Under the hub of a camera drone this plate hangs on four rubber dampers, with M4 threads at radius 58 mm, the first 22.5° from the x axis and the rest at 90° steps, and it carries batteries and camera on eight 6 mm posts with M3 threads at x = ±13 and ±68, y = ±65.5, all from the plate's centre. Four safety cords come down at (53, −21) and at 90° steps from there and must loop round the plate's rim, battery wires drop through the middle and are tied down at x = 66, y = ±7, and a 12 mm buzzer sticks underneath at (42, −70). Legs start 113 mm out on the diagonals, a hard landing pulls the posts down with about 400 N in total, and 500 plates a year are needed.

Posts and dampers don't line up, so a landing bends the plate between them. I estimate 215 MPa at the post holes in a 2 mm plate, still to be tested. Phenolic laminate would break at that, while G10 stands about 340 in bending. It is routed from sheet, which suits a flat part with this many openings.

The outline is 148 x 140 mm, which leaves about 3 mm of laminate outside the post holes at front and back and 4.4 at the sides, and its rounded corners stay inside the legs. Four windows of 24 x 58 mm let the safety cords through. Each cord then closes round a rim 17 mm wide at the sides, or 13 at front and back. The windows also save weight.

A 44 mm centre hole lets the thick battery wires bend outward. Three 4.3 mm holes at x = 66 take their cable ties. The buzzer hangs over the front edge, so a small round tab grows there to give it a full seat.

The part in OpenSCAD (millimetres):

```openscad
// Damper plate.

$fn = 96;

M3_CLEAR = 3.2;
M4_CLEAR = 4.3;
ARMS = 8;
ARM_STEP = 360 / ARMS;
PLATE_T = 2;
HUB_BORE = 44;
PACK_PAD_Y = 7;
DAMPER_R = 58;
CAGE_L = 148;
CAGE_W = 140;
CAGE_CORNER = 6;
POST_X = [-68, -13, 13, 68];
POST_Y = 65.5;
CAGE_WINDOW = [24, 58];
CAGE_WINDOW_AT = [45, -21];
PIGTAIL_TIE_X = 66;
BUZZER_D = 12;
BUZZER_AT = [42, -70];
BUZZER_FILLET = 2;

function polar(r, angle) = [r * cos(angle), r * sin(angle)];

ARM_ANGLES = [for (k = [0 : ARMS - 1]) k * ARM_STEP];
DAMPERS = [for (k = [0 : 2 : ARMS - 1]) polar(DAMPER_R, ARM_ANGLES[k] + ARM_STEP / 2)];
POSTS = [for (s = [-1, 1], x = POST_X) [x, s * POST_Y]];
PIGTAIL_TIES = [for (k = [-2, 0, 2]) [PIGTAIL_TIE_X, k * PACK_PAD_Y]];

module rounded_rectangle(size, r) {
    offset(r = r)
        square([size[0] - 2 * r, size[1] - 2 * r], center = true);
}

module outline() {
    difference() {
        // round the inner corners where the buzzer lobe meets the edge
        offset(r = -BUZZER_FILLET) offset(delta = BUZZER_FILLET)
            union() {
                rounded_rectangle([CAGE_L, CAGE_W], CAGE_CORNER);
                translate(BUZZER_AT) circle(d = BUZZER_D + 2);
            }
        circle(d = HUB_BORE);
        for (k = [0 : 2 : ARMS - 1])
            rotate(ARM_ANGLES[k])
                translate(CAGE_WINDOW_AT)
                    rounded_rectangle(CAGE_WINDOW, CAGE_CORNER);
    }
}

module holes(points, d) {
    for (p = points)
        translate(p) circle(d = d);
}

linear_extrude(height = PLATE_T)
    difference() {
        outline();
        holes(POSTS, M3_CLEAR);
        holes(DAMPERS, M4_CLEAR);
        holes(PIGTAIL_TIES, M4_CLEAR);
    }
```
